- Joins a model car's steering arm to its drag link.
- Datum: top face of the arm's end, on the stud's axis.
- Arm: nylon, 4.1 mm thick, with a through hole: plain Ø2.9 mm for the first 1 mm, then M3 × 0.5.
- Link: snap-on cup for a 4.8 mm ball, in an eye 3.6 mm thick and 7 mm across, with Ø4.6 mm mouths. It must swivel freely and tilt 15° each way without touching the arm.
- Load: 36 N sideways at the ball, reversing.
- It must not work loose, yet come out with a common 2 mm hexagon key from above.
- Outdoors, damp and grit. 100,000 a year.

Tilted by 15°, the eye's lower edge drops about 2.6 mm below the ball's centre. I put the centre 4 mm above the arm, which leaves 1.4 mm of air and keeps the lever short. The neck is 3.1 mm thick, slim enough for the eye's mouth.

At the first thread the push bends the shank with 36 × 5 = 180 N mm, about 135 MPa on the M3 core if the nylon gave no support. Drawn free-cutting steel yields at about 400 MPa, so it bears a single push easily, and it turns from bar in one chucking. But the push reverses, and at a thread's notch this steel endures only about 80 MPa for good. So the nylon must take about half of the bending, which leaves 68 MPa. That is not proven yet: push a stud to and fro in its arm with 36 N, two million times and without a crack, before the first batch is ordered. Nickel plating keeps the ball smooth and free of rust.

A 5.2 mm flange spreads the load on the nylon. Below it the first 1 mm of shank is plain and 3 mm thick, so it wedges in the 2.9 mm mouth and locks without glue.

The hexagon socket is broached 1.8 mm deep over a drilled chip space. That ends inside the ball, above the neck, so the neck stays solid.

The model, in CadQuery:

```python
"""Ball stud."""

import math
import cadquery as cq

BALL_D, BALL_Z, STUD_TOP, STUD_NECK_D = 4.8, 4, 5.85, 3.1
STUD_FLANGE_D, STUD_RIM, STUD_CONE, HEX_MOUTH_D = 5.2, 0.3, 1.2, 2.5
HEX_AF = 2.05  # ISO 4762 socket for a 2 mm key: 2.04 once plated
STUD_THREAD = 3
STUD_L = 4.4
STUD_LEAD_IN = 0.35
HEX_DEPTH, SOCKET_D, SOCKET_DEPTH = 1.8, 2.1, 2.2

ball, neck, shank = BALL_D / 2, STUD_NECK_D / 2, STUD_THREAD / 2
under, crown = BALL_Z - math.sqrt(ball ** 2 - neck ** 2), math.sqrt(ball ** 2 - (STUD_TOP - BALL_Z) ** 2)
stud = (
    cq.Workplane("XZ")
    .moveTo(crown, STUD_TOP)
    .lineTo(0, STUD_TOP)
    .lineTo(0, -STUD_L)
    .lineTo(shank - STUD_LEAD_IN, -STUD_L)
    .lineTo(shank, STUD_LEAD_IN - STUD_L)
    .lineTo(shank, 0)
    .lineTo(STUD_FLANGE_D / 2, 0)
    .lineTo(STUD_FLANGE_D / 2, STUD_RIM)
    .lineTo(neck, STUD_CONE)
    .lineTo(neck, under)
    .threePointArc((ball, BALL_Z), (crown, STUD_TOP))
    .close()
    .revolve(360, (0, 0, 0), (0, 1, 0))
)
# socket for a 2 mm hexagon key, over its drilled chip room
hexagon = (
    cq.Workplane("XY", origin=(0, 0, STUD_TOP))
    .polygon(6, HEX_AF / math.cos(math.pi / 6))
    .extrude(-HEX_DEPTH)
)
stud = (
    stud.cut(hexagon)
    .faces(">Z").workplane(origin=(0, 0, STUD_TOP))
    .cskHole(SOCKET_D, HEX_MOUTH_D, 90, depth=SOCKET_DEPTH)
)
drill_point = (
    cq.Workplane("XZ", origin=(0, 0, STUD_TOP - SOCKET_DEPTH))
    .polyline([(0, 0), (SOCKET_D / 2, 0), (0, -0.6)])
    .close()
    .revolve(360, (0, 0, 0), (0, 1, 0))
)

result = stud.cut(drill_point)
```
